Chips of 6 to 10 mm are too small for the smallest chuck of a spin coater. This adapter sits on that chuck and holds them.

Chuck, in mm from its face and axis:

- Flat face 22 across with a straight edge 3 high.
- Suction grooves out to 19.5 across, fed by a 3 mm port in the centre; 60 kPa below ambient.

What the adapter must do:

- centre itself, go on and off by hand, and stay on at 8,500 rpm;
- hold a chip of up to 0.2 g lying 0.5 off centre;
- let surplus resist run off without reaching the chip's back;
- leave the chuck's anodised face unmarked;
- bear resist, acetone and isopropanol.

Each coater gets one; 500 are needed a year.

The chuck's own suction can hold the adapter: 60 kPa on 19.5 mm gives about 18 N, so no fastener is needed. The part is a shallow cup, turned from acetal bar. Acetal is light, softer than the anodised face and bears acetone.

The cup's bore is 22.15, so it can sit at most 0.08 off centre. Its skirt covers the chuck's 3 mm edge, and a bevel leads it on. The flat floor shuts the grooves.

A 3 mm hole leads suction to a recess 3.6 across and 0.5 deep in a 4.8 mm face. A 6 mm chip overhangs that face all round, and the land is 0.6 wide. The hold is 0.6 N. The chip pulls 0.0002 × 0.0005 × 890² = 0.08 N, so a friction of 0.13 is enough.

From the face, 5 mm above the chuck, a cone falls to the 26 mm outside and carries resist away.

The model, in build123d:

```python
"""Chip cap."""

from build123d import *

EDGE = 0.3  # broken edges
LEAD_IN_W, LEAD_IN_L = 0.4, 0.7  # 30 degrees, into a seat
PORT_D = 3
SMALL_CHUCK_D = 22
SMALL_CHUCK_RIM = 3
GROOVE_DEPTH = 0.5
CHIP_FACE_D = 4.8  # for chips from 5; 0.6 N
CHIP_CAP_D, CHIP_CAP_BORE = 26, SMALL_CHUCK_D + 0.15
CHIP_CAP_RIM, CHIP_CAP_H, CHIP_LAND = 1.5, 5, 0.6


def outline(corners):
    """A sketch through corners (x, y), each rounded if it has a third number."""
    with BuildSketch() as sketch:
        Polygon([corner[:2] for corner in corners], align=None)
        for x, y, radius in (corner for corner in corners if len(corner) == 3):
            fillet(sketch.vertices().sort_by_distance((x, y))[0], radius)
    return sketch.face()


def bevel(d, z, across, along):
    """The two corners of a chamfer where diameter d meets the face at z: on the face, then on the diameter."""
    return [(d / 2 + across, z), (d / 2, z + along)]


CHIP_CAP_HEM = bevel(CHIP_CAP_D, -SMALL_CHUCK_RIM, -EDGE, EDGE)
CHIP_CAP_CUP = [*bevel(CHIP_CAP_BORE, -SMALL_CHUCK_RIM, LEAD_IN_W, LEAD_IN_L), (CHIP_CAP_BORE / 2, 0)]


def chip_cone(d):
    return [(d / 2, CHIP_CAP_H), (CHIP_CAP_D / 2, CHIP_CAP_RIM)]


d = CHIP_FACE_D

with BuildPart() as cap:
    revolve(Plane.XZ * outline([(0, CHIP_CAP_H), *chip_cone(d), *CHIP_CAP_HEM[::-1], *CHIP_CAP_CUP, (0, 0)]), Axis.Z)
    with Locations((0, 0, CHIP_CAP_H)):
        CounterBoreHole(PORT_D / 2, d / 2 - CHIP_LAND, GROOVE_DEPTH)

result = cap.part
```
